A motor is lifted out through the roof of a router head's sheet cover, by an opening 130 mm wide and 94 mm from front to back. What closes it sits on the flat roof and uses four M5 press-in nuts, 160 mm apart across and 100 mm apart front to back, about the opening's centre. Behind it, 99 mm from that centre, stands a conduit fitting whose hexagon sweeps a 28 mm radius as it is turned; the roof's front edge is 78 mm ahead of the centre, and the roof is 267 mm wide, with the opening midway across. Spray falls on it, and 120 are wanted yearly.

Spray comes from above, so the lid has to lap the opening generously without fouling the conduit fitting. The fitting leaves 99 − 28 = 71 mm behind the centre. I make the lid 126 mm deep, 63 mm each way, which leaves 8 mm to the turning hexagon and 15 mm to the roof's front edge.

Across there is more room: 184 mm laps the opening by 27 mm a side, and by 16 mm at front and back. The four screw holes, 5.5 mm, lie 12 or 13 mm in from the edges.

It is a flat piece of 2 mm DC01, laser-cut, with 6 mm corner radii, and powder coated. Nothing needs folding at this size. Bare sheet isn't enough on a flat roof: spray that lies there creeps under it and drips into the opening. So a self-adhesive strip of closed-cell EPDM foam, 8 mm wide and 2 mm thick, goes on the lid's underside after coating, all round the opening and inside the four screws, with its ends butted tight. An M5 washer, 10 mm across and 1 mm thick, lies between lid and roof at each screw and stops the foam at half its height. From the opening's side edge to the washers there are 80 − 5 − 65 = 10 mm, which leaves the strip 1 mm on either side. The screws stand outside the strip, so they go in with medium thread locker, which seals their threads. Even so, the lid won't hold back a hose aimed at its edge.

The model, in CadQuery, is of the steel sheet; the strip and the washers are bought:

```python
"""Servo lid. The opening's centre is at x = 0, y = SCREW_Y (1116 mm); +Y points to the rear, and the underside lies on z = 0."""

import cadquery as cq

CLEAR = {3: 3.4, 4: 4.5, 5: 5.5, 6: 6.6, 8: 9, 10: 11, 12: 13.5}  # ISO 273, medium
SHEET = 2
GUIDE = {25: dict(width=23, high=22, screw=6, pitch=60, sink=9, stack=36, block=(84, 70), lift=5.5, holes=(45, 57), bolt=8),
         30: dict(width=28, high=26, screw=8, pitch=80, sink=12, stack=42, block=(98, 90), lift=6, holes=(52, 72), bolt=10)}
G25 = GUIDE[25]
BEAM_FRONT = 1230
X_RAIL_PAD = (40, 11, 18)
CARRIAGE_T = 25
CARRIAGE_BACK = BEAM_FRONT - X_RAIL_PAD[1] - G25["stack"]
CARRIAGE_FRONT = CARRIAGE_BACK - CARRIAGE_T
SCREW_Y = CARRIAGE_FRONT - 42
SERVO_LID = (184, 126)
SERVO_LID_PITCH = (160, 100)

# the sheet alone: the foam strip is stuck to its underside after coating
result = (
    cq.Workplane("XY", origin=(0, SCREW_Y, 0))
    .rect(*SERVO_LID)
    .extrude(SHEET)
    .edges("|Z")
    .fillet(6)
    .workplane(origin=(0, SCREW_Y, 0))
    .rarray(*SERVO_LID_PITCH, 2, 2)
    .circle(CLEAR[5] / 2)
    .cutThruAll()
)
```
